Job: close the left end of the locking tube on a portable sheet brake. It must keep rain and grit out, cover the sawn edge, and hide the ends of two steel rods, which lie 0.25 mm inside the tube's end.

Dimensions are from the upper rod's axis, y rearward and z up. The tube's outline runs from y = -41 to 8 and from z = 8 to -34, and its two front corners are cut off at 45 degrees by 10 mm. The rods, 10 and 8 mm thick, sit in its rear edge at z = 0 and -26, in lobes of 8 mm radius, between which the outline draws in to y = 2. A small hollow lies beside them, and in front of it a large one, y = -38 to -13.5 and z = 5 to -31. Its two front corners are cut off at 45 degrees by 8.2 mm, and the lower rear one by 12.2 mm.

The tube swings through 94 degrees and can stop with a jolt, which must not shake the part loose. It is pushed on by hand, with no trimming to suit the extrusion's tolerance. We need 2,000 a year.

The rods take up most of the tube's rear edge, so the large front hollow holds the cap. The part is a plate over the whole end with an off-centre spigot in that hollow.

Injection-moulded TPE makes the irregular outline in one shot, and it is soft against hands and van walls. The plate is 3 mm thick and follows the tube's outline, lobes included, so it covers both rod ends and leaves no step to catch on.

The spigot is 12 mm long and follows the hollow with 0.4 mm of play all round. Its shape fits only one way, which lines the plate up with the tube. Tapered ribs along its straight sides are squeezed by 0.7 mm at the plate and 0.3 mm at their tips. They start easily, take up the extrusion's tolerance, and grip well enough to need no glue.

A hollow core leaves the spigot a 2 mm wall, which yields as the cap goes in. Draft on its sides lets it leave the mould.

The model, in build123d:

```python
"""Left tube cap. From the upper rod's axis at the tube's end, x is rearward, y up, and z into the tube."""

from math import radians, tan
from build123d import *

LUG_RADIUS = 10
CAP_THICK, CAP_BEVEL = 3, 3
CAP_DEPTH, CAP_WALL, CAP_CORNER = 12, 2, 3
CAP_DRAFT, CAP_FILLET, CAP_PLAY = 0.5, 0.6, 0.8
CAP_RIB_PITCH, CAP_RIB_ROOT, CAP_RIB_TIP = 6, 1.1, 0.7
CRANK = 26
LOCK_FRONT = -41
LOCK_WALL = 3
LOCK_FACET, LOCK_CORNER = 10, 6
LOBE_RADIUS, LOCK_WAIST = 8, 2
NOTCH_KNEE, NOTCH_SLOPE = (-LUG_RADIUS - 0.5, -20), 45
FROM_BASE = (Align.CENTER, Align.CENTER, Align.MIN)


def outline(*corners):
    """A polygon whose corners with a third number are rounded to that radius."""
    with BuildSketch() as sketch:
        Polygon(*[corner[:2] for corner in corners], align=None)
        for u, v, *radius in corners:
            if radius:
                fillet(sketch.vertices().sort_by_distance((u, v, 0))[0], radius[0])
    return sketch.sketch


LOCK_BOTTOM = -CRANK - LOBE_RADIUS


def lock_front(wall=0):
    """The tube's three front facets from the top down, so far inside its outline."""
    front, low, high = LOCK_FRONT + wall, LOCK_BOTTOM + wall, LOBE_RADIUS - wall
    facet, radius = LOCK_FACET - wall * (1 - tan(radians(45 / 2))), LOCK_CORNER - wall
    return [(front + facet, high, radius), (front, high - facet, radius), (front, low + facet, radius), (front + facet, low, radius)]


def lock_outside():
    """The locking tube's outline: a lobe for each rod, and a waist between them."""
    r = LOBE_RADIUS
    waist = [(r, r - 1 - CRANK, 2), (LOCK_WAIST, r + 2 - CRANK, 2), (LOCK_WAIST, -r - 2, 2), (r, 1 - r, 2)]
    return outline(*lock_front(), (r, LOCK_BOTTOM, r), *waist, (r, r, r))


def lock_inside(inset=0):
    """The tube's large front hollow, or with an inset the spigot, so far inside it."""
    wall = LOCK_WALL + inset
    low, high = LOCK_BOTTOM + wall, LOBE_RADIUS - wall
    rear, knee = NOTCH_KNEE[0] - wall, NOTCH_KNEE[1] + wall * tan(radians(NOTCH_SLOPE / 2))
    back = [(rear - (knee - low) / tan(radians(NOTCH_SLOPE)), low), (rear, knee), (rear, high)]
    return outline(*lock_front(wall), *[(*corner, CAP_CORNER) for corner in back])


plate = lock_outside()
spigot = lock_inside(CAP_PLAY / 2)

with BuildPart() as cap:
    extrude(-plate.face(), CAP_THICK, taper=CAP_BEVEL)
    extrude(spigot, CAP_DEPTH, taper=CAP_DRAFT)
    shoulder = cap.faces().filter_by(Plane.XY).sort_by(Axis.Z)[1]
    fillet(shoulder.inner_wires()[0].edges(), CAP_FILLET)
    core = offset(spigot, -CAP_WALL, mode=Mode.PRIVATE).face()
    extrude(Pos(0, 0, CAP_DEPTH) * -core, CAP_DEPTH, taper=2 * CAP_DRAFT, mode=Mode.SUBTRACT)
    fillet(cap.faces(Select.LAST).sort_by(Axis.Z)[0].edges(), CAP_FILLET)
    sides = [(side, round(side.length / CAP_RIB_PITCH)) for side in spigot.edges().filter_by(GeomType.LINE)]
    with Locations(*[side @ ((i + 0.5) / ribs) for side, ribs in sides for i in range(ribs)]):
        Cone(CAP_RIB_ROOT, CAP_RIB_TIP, CAP_DEPTH - CAP_WALL, align=FROM_BASE)

result = cap.part
```
